- Carries current between the front of one solar cell and the rear of the next in a row; 12 share the work at each gap, 17.3 mm apart.
- Datum: the middle of the gap, on the cells' mid-plane.
- Cells: 0.18 mm thick, 105 mm long in the wire's direction, 1.2 mm apart. The wire is soldered along both.
- Current: 8.7 A for the 12 together, collected evenly along each cell.
- A soft film 0.5 mm thick lies on each side of the mid-plane and must cover the wire after lamination.
- Whatever lies on the front shades the cell.
- Cells are brittle; their edges must not be pressed.
- 648 million a year.

Resistance asks for a thick wire, shade and film for a thin one. Round copper of 0.3 mm settles it: lying on the cell it reaches 0.39 mm from the mid-plane, inside the 0.5 mm film, and twelve of them shade 3.6 mm of the cell's width. Each carries 0.73 A through about 25 mΩ per cell, and as the current builds up evenly the loss is a third of I²R, some 4 mW.

The wire is 204 mm long and laps each cell by 101.4 mm, ending 3.6 mm short of the far edge. In the gap it steps 0.48 mm, one cell plus one wire thickness. The step is 0.8 mm long with 0.6 mm bends, so all the bending lies between the two cell edges and none on them.

At 648 million a year it must come solder-coated off a spool and be cropped and bent by the machine that lays the cells.

CAD program (FreeCAD, mm):

```python
"""Cell wire. The origin is in the middle of the gap, on the axis of the run on the cell's front:
0.24 mm in front of the cells' mid-plane. z points to the rear."""

import math

import FreeCAD as App
import Part
from FreeCAD import Vector

CELL_T = 0.18
WIRE_D = 0.3
WIRE_LAP = 102
JOGGLE = 0.8
WIRE_R = 0.6
WIRE_Z = (CELL_T + WIRE_D) / 2


def wire_path(tail, step):
    """Corners (along, up) of a wire that lies on a cell and steps up past its edge."""
    return [(-WIRE_LAP, 0), (-JOGGLE / 2, 0), (JOGGLE / 2, step), (tail, step)]


CELL_WIRE = wire_path(WIRE_LAP, 2 * WIRE_Z)  # from one cell's front to the next one's rear
path = [Vector(0, y, z) for y, z in CELL_WIRE]

# Straight runs joined by tangent arcs at the inner corners
edges = []
start = path[0]
for before, corner, after in zip(path, path[1:], path[2:]):
    u = (before - corner).normalize()
    v = (after - corner).normalize()
    half = u.getAngle(v) / 2
    trim = WIRE_R / math.tan(half)
    arc_start = corner + u * trim
    arc_mid = corner + (u + v).normalize() * (WIRE_R / math.sin(half) - WIRE_R)
    arc_end = corner + v * trim
    edges.append(Part.LineSegment(start, arc_start).toShape())
    edges.append(Part.Arc(arc_start, arc_mid, arc_end).toShape())
    start = arc_end
edges.append(Part.LineSegment(start, path[-1]).toShape())

profile = Part.Wire([Part.makeCircle(WIRE_D / 2, path[0], Vector(0, 1, 0))])

result = Part.Wire(edges).makePipeShell([profile], True, False)
Part.show(result)
```
